This plate floors a 300 mm wafer pod, rides on conveyors and ties on handles taking 90 N. From the wafers' axis, y rearward, heights from its underside: 9 mm shell bosses end 8 mm up at (±45; -112, 12, 115), (±104, -124) and (±148; -40, 68), handle feet likewise at (±171.5, -37.7) and (±165.9, 70.2); radial grooves of 56 x 32 mm, 54 mm over their ears, pass freely at (±103.5, -72) and (0, 108), and 39.1 mm purge cartridges at (±138, -111.5) hook over it with 8 x 44.6 mm lugs, locked at 65 and -25 degrees. Port clamps need 32 x 18 mm openings at (0, 0) and (0, -112), fork-lift pins 13 mm holes at (±180, 2), port sensors 10 mm wells, 7.5 mm deep, at (±30, 146) and (±60, 146), which also take press-in plugs with 3.6 x 1.2 mm stems up through the top; the door frame, 390 mm wide with 28 mm corners and its foot 0.5 mm up, stands before y -138.7, wash water must drain, and 20,000 are needed yearly.

Conveyors and sensors need a flat underside, so all ribs stand on top of a 3 mm skin. I mould it in unfilled polycarbonate, as no charge has to pass through it.

The rails overhang the outer lengthwise ribs by 31.5 mm. Cross ribs every 25 mm and an 11 mm high edge rib carry them. In front they run on under the round corners of the door frame.

The other ribs end 8 mm up, level with the bosses. Each screw sits in a 10 mm well with 2.5 mm of plastic under its head. The well is 5.5 mm deep and the head 3.5 mm high, so it stays 2 mm inside the underside.

The groove openings leave 0.6 mm all round, so the plate can't push the grooves out of place. The slots for the cartridge lugs lie 40 degrees from the locked position, and a peg ends each turn. Six 12 mm and sixteen 4 mm holes drain the cells, and so do the two 13 mm holes for the fork-lift pins.

The model, in build123d:

```python
"""Base plate."""

from math import atan2, degrees, radians, tan
from build123d import *

DRAFT = 0.6
RIB = 2.4
SIDES = (1, -1)
CUT = Mode.SUBTRACT
STANDING = (Align.CENTER, Align.CENTER, Align.MIN)
DATUM = -2  # SEMI E57: plane at the feet of the load port's pins; the base stays clear of it, so that only the grooves bear
FACE = -166  # SEMI E62: plane of the door's face
PINS, PIN_SHARE = [(115, -80), (-115, -80), (0, 120)], 0.9  # SEMI E57; a groove spans the pins at 0.8 and 1.0 of these
HALF_W = 172
SIDE_TAPER = 3
SHOULDER = 24
VALVES, LOCKED = [(138, -111.5), (-138, -111.5)], (65, -25)  # places; how the bayonet lugs lie
VALVE_D = 39.1
BAYONET_R, BAYONET_W, BAYONET_Z, BAYONET_TURN = 22.3, 8, 3.3, 40
LARGE_SCREW = (4.2, 13, 8, 3.5)
CLEAR = 0.4
SEAT = 2.5
RAIL_X, BASE_NOSE, BASE_FRONT, RAIL_END, BASE_REAR = 195, -163, -137, 94, 160
BASE_RIB_H, BASE_RIM_H, WELL_D, NOSE_W, RAIL_RIBS = 8, 11, 10, 13, range(-110, 90, 25)
BASE_CORNER, BASE_SPINES, BASE_BEAMS = (150, 80), (45, 163.5), (-25, 50)  # rear corners and inner ribs
BASE_SCREWS = [(s * x, y) for s in SIDES for x, y in ((45, -112), (45, 12), (45, 115), (104, -124), (148, -40), (148, 68))]  # by clamps, valves and handles
INFO_PADS = [(x, 146) for x in (-60, -30, 30, 60)]
INFO_DEPTH = DATUM + 9.5
BASE_LATCHES, FORK_HOLES = [(0, 0), (0, -112)], [(180, 2), (-180, 2)]  # for the port's clamp and fork-lift pins
DRAINS = [(0, -62), (0, 31), *[(s * x, y) for s in SIDES for x, y in ((104, 12), (85, 85))]]  # one in each closed cell
RAIL_DRAINS = [(s * 177, y + 0.5) for s in SIDES for y in range(-123, 90, 25)]
GROOVE_L = 56
GROOVE_W = 32
EAR_Y = 20
EAR_D = 14
FEET = (-38, 70)
FOOT_OUT = 5
SKIN = 3


def lean(height, angle=DRAFT):
    return height * tan(radians(angle))


def side(y):
    """Half width of the shell outside, at y."""
    return HALF_W - lean(y - FACE - SHOULDER, SIDE_TAPER)


WALLS = [Pos(s * side(0), 0, 0) * Rot(0, 0, 90 - s * (90 - SIDE_TAPER)) * Plane.YZ.location for s in SIDES]
GROOVES = [Pos(PIN_SHARE * x, PIN_SHARE * y) * Rot(0, 0, degrees(atan2(y, x))) for x, y in PINS]
CARTRIDGES = [Pos(place) * Rot(0, 0, angle) for place, angle in zip(VALVES, LOCKED)]
HANDLE_SCREWS = [tuple((wall * Pos(s * u, 0, FOOT_OUT)).position)[:2] for s, wall in zip(SIDES, WALLS) for u in FEET]


def peg(d, z0, z1, mode=Mode.ADD, draft=DRAFT):
    """A round boss or cored hole, d across at z0, that narrows toward z1."""
    h = abs(z1 - z0)
    with Locations(Pos(0, 0, z0) * Rot(180 * (z1 < z0), 0, 0)):
        Cone(d / 2, d / 2 - lean(h, draft), h, align=STANDING, mode=mode)


def block(length, width, z0, z1, mode=Mode.ADD, draft=DRAFT, ramp=0):
    """A pad or pocket of that size at z0, that narrows toward z1; a ramp bevels its +x end."""
    h = abs(z1 - z0)
    e = lean(h, draft)
    with Locations((0, 0, z0)):
        Wedge(length, h, width, e, e, length - e - ramp, width - e, (90 if z1 > z0 else -90, 0, 0), (Align.CENTER, Align.MIN, Align.CENTER), mode)


def rib(a, b, z0, z1, thick=RIB, **how):
    """A drafted rib from a to b, rooted at z0."""
    run = Vector(b) - Vector(a)
    with Locations(Plane(Vector(a) + run / 2, x_dir=run, z_dir=(0, 0, 1))):
        block(run.length, thick, z0, z1, **how)


(wide, narrow), (inner, outer) = BASE_CORNER, BASE_SPINES
half = [(RAIL_X - NOSE_W, BASE_FRONT), (RAIL_X - NOSE_W, BASE_NOSE), (RAIL_X, BASE_NOSE), (RAIL_X, RAIL_END), (wide, RAIL_END), (narrow, BASE_REAR)]
x, front, end, rear = RAIL_X - 1.5, BASE_FRONT + 1.5, RAIL_END - 1.5, BASE_REAR - 1.5
with BuildPart() as base:
    with BuildSketch():  # the flat underside serves as conveyor rails and sensing pads
        Polygon(*half, *[(-u, v) for u, v in half[::-1]], align=None)
        with Locations(*BASE_LATCHES):
            RectangleRounded(32, 18, 3, mode=CUT)
        with Locations(*FORK_HOLES):
            Circle(6.5, mode=CUT)
        with Locations(*GROOVES):  # the grooves are fixed to the shell, and pass through with room to spare
            Rectangle(GROOVE_L + 1.2, GROOVE_W + 1.2, mode=CUT)
            SlotCenterToCenter(2 * EAR_Y, EAR_D + 1.2, rotation=90, mode=CUT)
        with Locations(*CARTRIDGES):
            Circle(VALVE_D / 2 + 0.4, mode=CUT)
            Rectangle(2 * BAYONET_R + 0.6, BAYONET_W + 0.6, rotation=-BAYONET_TURN, mode=CUT)
        for places, r in ((DRAINS, 6), (RAIL_DRAINS, 2)):
            with Locations(*places):
                Circle(r, mode=CUT)
    extrude(amount=SKIN)
    for s in SIDES:
        rib((s * x, BASE_NOSE + 0.5), (s * x, end + 1), 1, BASE_RIM_H)
        for a, b in [((outer, front), (outer, end)), ((inner, front), (inner, rear)), ((wide, end - 0.5), (narrow - 1, rear)), ((wide, end), (x, end)),
                     *[((outer, y), (x, y)) for y in RAIL_RIBS]]:
            rib((s * a[0], a[1]), (s * b[0], b[1]), 1, BASE_RIB_H)
    for reach, y in ((x, front), *[(outer, y) for y in BASE_BEAMS], *[(inner, y + 12) for _, y in BASE_LATCHES], (narrow, rear)):
        rib((-reach, y), (reach, y), 1, BASE_RIB_H)
    with Locations(*CARTRIDGES), Locations((BAYONET_R - 0.8, BAYONET_W / 2 + 1.6)):  # ends the bayonet's turn
        peg(3, 1, BAYONET_Z + SEAT)
    for places, depth in ((BASE_SCREWS + HANDLE_SCREWS, BASE_RIB_H - SEAT), (INFO_PADS, INFO_DEPTH)):
        with Locations(*places):
            peg(WELL_D + 5, 1, depth + SEAT)
            peg(WELL_D, 0, depth, CUT)
            Cylinder((LARGE_SCREW[0] + CLEAR) / 2, 30, mode=CUT)

result = base.part
```
